- Terminal box on top of a servo motor; eight leads, the thickest 3.5 mm, rise into it and turn forward on radii up to 13 mm.
- Datum: top of the plate that it stands on; x across, y rearward. Four M5 threads on 55 x 61 mm; opening 32 x 44 mm, its middle at y = -2.
- Front: a power receptacle with a 49 mm square flange, four M3 screws on a 39.7 mm square, which reach 4.2 mm into the box; axis 32.3 mm up. Its insert, 31 mm round, reaches 13 mm behind the flange.
- Contacts are pushed into the insert from behind with the box in place. A lid then closes it with two M3 screws.
- 1 mm gaskets at all three joints; the box must be earthed through its base.
- Room: 73 mm high. IP65. 2,000 a year.

Hollow, thin-walled and with an opening on three sides, it suits die casting in A380, with one slide for the mouth. Walls are 3.2 mm and draft is 1°.

The lid's seat slopes at 40° from the front of the roof to about 12 mm above the plate at the rear. That opens top and back at once, so fingers reach straight to the back of the insert. A neck 46 mm wide carries the mouth forward, and its 37 mm throat clears the 31 mm insert.

The base is 64 x 70 mm and 5.5 mm thick, with its screws outside the walls. Milling underneath leaves four bare feet, 0.8 mm high. They stand on the plate, earth the box and set the squeeze of the gasket. Inside, a rib on each side thickens the wall for the lid's M3 threads, 7 mm deep. The mouth is 5 mm thicker than the wall behind it, for the receptacle's threads.

CAD program (CadQuery, mm):

```python
"""Power box. z = 0 is the underside of the base between its feet, 0.8 above the plate that it stands on."""

import math
import cadquery as cq

PITCH = {2.5: 0.45, 3: 0.5, 4: 0.7, 5: 0.8, 6: 1, 8: 1.25}  # ISO 261 coarse threads
CLEAR = {2.5: 2.9, 3: 3.4, 4: 4.5, 5: 5.5, 6: 6.6}  # ISO 273 medium clearance holes
DRILL_POINT = 140
GASKET_GAP = 0.8
DRAFT = 1
CAST_R = 1
BASE_W, BASE_L, BASE_T, BASE_R = 64, 70, 5.5, 4
BASE_SCREWS, BASE_SCREW = (55, 61), 5
FOOT_W = 9
BODY_W, BODY_FRONT, BODY_REAR, BODY_H, BODY_R = 49, -27, 22.5, 53, 2.5
BOX_WALL = 3.2
NECK_W, NECK_H = 46, 54
NECK_RIB_W, NECK_RIB_H = 2, 1.2
NECK_ROOM_H, RIB_IN, RIB_L = 47.5, 4.75, 11
MOUTH_W, MOUTH_T, MOUTH_R, MOUTH_Z = 49, 5, 3, 31.5
THROAT_W, THROAT_R = 37, 5
SPLIT, SPLIT_L = 40, 63.5  # slope and length of the lid's seat
LID_SCREWS, LID_SCREW_Y = 39, 3
POWER_SCREWS = 39.7


def polar(radius, angle):
    return radius * math.cos(math.radians(angle)), radius * math.sin(math.radians(angle))


def corners_of(width, length):
    return [(sx * width / 2, sy * length / 2) for sx, sy in ((1, 1), (-1, 1), (-1, -1), (1, -1))]


def rounded(width, length, radius):
    """A rectangle with rounded corners."""
    return cq.Sketch().rect(width, length).vertices().fillet(radius)


def point_of(d, angle=DRILL_POINT):
    return d / 2 / math.tan(math.radians(angle / 2))


def tap_drill(d):
    return round(d - PITCH[d] + 0.01, 1)


def drill_depth(d, depth):
    return depth + 2 * PITCH[d]


def tapped(d, depth):
    """A blind thread from z = 0 downward, and the tap drill's hole under it."""
    drill, bottom = tap_drill(d), -drill_depth(d, depth)
    return (
        cq.Workplane("XZ")
        .polyline([
            (0, 0),
            (d / 2, 0),
            (d / 2, -depth),
            (drill / 2, -depth),
            (drill / 2, bottom),
            (0, bottom - point_of(drill)),
        ])
        .close()
        .revolve(360, (0, 0, 0), (0, 1, 0))
    )


def lean(height, draft=DRAFT):
    return height * math.tan(math.radians(draft))


RECEPTACLE_DEPTH = 5
BASE_HOLES = corners_of(*BASE_SCREWS)


def box_feet(width):
    """The four corners of the box's base."""
    corners = (
        cq.Workplane()
        .pushPoints(corners_of(BASE_W, BASE_L))
        .rect(2 * width, 2 * width)
        .extrude(-GASKET_GAP)
    )
    return cq.Workplane().placeSketch(rounded(BASE_W, BASE_L, BASE_R)).extrude(-GASKET_GAP).intersect(corners)


SEAT_Y, SEAT_Z = polar(SPLIT_L / 2, -SPLIT)
SPLIT_FACE = cq.Plane((0, BODY_FRONT + SEAT_Y, BODY_H + SEAT_Z), (1, 0, 0), (0, *polar(1, 90 - SPLIT)))
MOUTH_FACE = cq.Plane((0, -BASE_L / 2 - MOUTH_T, MOUTH_Z), (1, 0, 0), (0, -1, 0))
MOUTH_BACK = cq.Plane((0, -BASE_L / 2, 0), (1, 0, 0), (0, *polar(1, 180 + DRAFT)))
POWER_HOLES = corners_of(POWER_SCREWS, POWER_SCREWS)
LID_HOLES = [(side * LID_SCREWS / 2, LID_SCREW_Y) for side in (1, -1)]
BOX_THREADS = ((MOUTH_FACE, POWER_HOLES, RECEPTACLE_DEPTH), (SPLIT_FACE, LID_HOLES, 7))


def beyond(plane):
    """All that lies on the outer side of a plane."""
    return cq.Workplane(plane).rect(200, 200).extrude(100)


def foot(z, half_width, front, rear):
    """The edges where walls rise from a floor at z, within a rectangle."""
    return cq.selectors.BoxSelector((-half_width, front, z - 0.01), (half_width, rear, z + 0.01))


def box_room():
    """The room in the power box and its neck, with a rib on each side for the lid's screws."""
    plan = (
        cq.Sketch()
        .rect(BODY_W - 2 * BOX_WALL, BODY_REAR - BODY_FRONT - 2 * BOX_WALL)
        .push([(side * (BODY_W / 2 - BOX_WALL), 0) for side in (1, -1)])
        .rect(2 * RIB_IN, RIB_L, mode="s")
        .reset()
        .vertices()
        .fillet(1.5)
    )
    neck_room = (
        cq.Workplane(origin=(0, BOX_WALL - BASE_L / 2 + BASE_L / 8, 0))
        .placeSketch(rounded(NECK_W - 2 * BOX_WALL, BASE_L / 4, 1.5))
        .extrude(NECK_ROOM_H, taper=DRAFT)
    )
    return (
        cq.Workplane(origin=(0, (BODY_FRONT + BODY_REAR) / 2, 0))
        .placeSketch(plan)
        .extrude(BODY_H, taper=DRAFT)
        .union(neck_room)
    )


def mouth_room():
    return (
        cq.Workplane("ZX", origin=(0, -BASE_L / 2 - MOUTH_T, MOUTH_Z))
        .placeSketch(rounded(THROAT_W, THROAT_W, THROAT_R))
        .extrude(MOUTH_T + BOX_WALL + 2, taper=3 * DRAFT)
    )


def power_box_casting():
    mouth = (
        cq.Workplane("XZ", origin=(0, -BASE_L / 2, MOUTH_Z))
        .placeSketch(rounded(MOUTH_W, MOUTH_W, MOUTH_R))
        .extrude(MOUTH_T, taper=2 * DRAFT)
        .intersect(beyond(MOUTH_BACK))
    )
    body = (
        cq.Workplane(origin=(0, (BODY_FRONT + BODY_REAR) / 2, 0))
        .placeSketch(rounded(BODY_W, BODY_REAR - BODY_FRONT, BODY_R))
        .extrude(BODY_H, taper=DRAFT)
    )
    neck_top = NECK_W / 2 - lean(NECK_H)
    neck_section = (
        cq.Sketch()
        .polygon([(NECK_W / 2, 0), (neck_top, NECK_H), (-neck_top, NECK_H), (-NECK_W / 2, 0), (NECK_W / 2, 0)])
        .vertices(">Y")
        .fillet(BODY_R)
    )
    neck = (
        cq.Workplane("XZ", origin=(0, BODY_FRONT + BODY_R, 0))
        .placeSketch(neck_section)
        .extrude(BASE_L / 2 + MOUTH_T + BODY_FRONT + BODY_R)
    )
    rib_l = BASE_L / 2 + MOUTH_T + BODY_FRONT
    neck_rib = (
        cq.Workplane(origin=(0, BODY_FRONT - rib_l / 2, NECK_H))
        .rect(NECK_RIB_W, rib_l)
        .extrude(NECK_RIB_H, taper=10 * DRAFT)
    )
    base = cq.Workplane().placeSketch(rounded(BASE_W, BASE_L, BASE_R)).extrude(BASE_T, taper=2 * DRAFT)
    return (
        body.union(neck)
        .union(neck_rib)
        .cut(beyond(SPLIT_FACE))
        .cut(beyond(MOUTH_BACK))
        .union(base)
        .edges(foot(BASE_T, BODY_W / 2, BODY_FRONT + BODY_R / 2, BODY_REAR))
        .fillet(CAST_R)
        .union(box_feet(FOOT_W))
        .union(mouth)
        .cut(box_room())
        .cut(mouth_room())
    )


box = power_box_casting().cut(
    cq.Workplane(origin=(0, 0, BASE_T))
    .pushPoints(BASE_HOLES)
    .circle(CLEAR[BASE_SCREW] / 2)
    .extrude(-BASE_T - GASKET_GAP)
)
for face, holes, depth in BOX_THREADS:
    thread = tapped(3, depth).val()
    box = box.cut(
        cq.Workplane(face).pushPoints(holes).eachpoint(lambda loc: thread.moved(loc), useLocalCoordinates=True)
    )

result = box
```
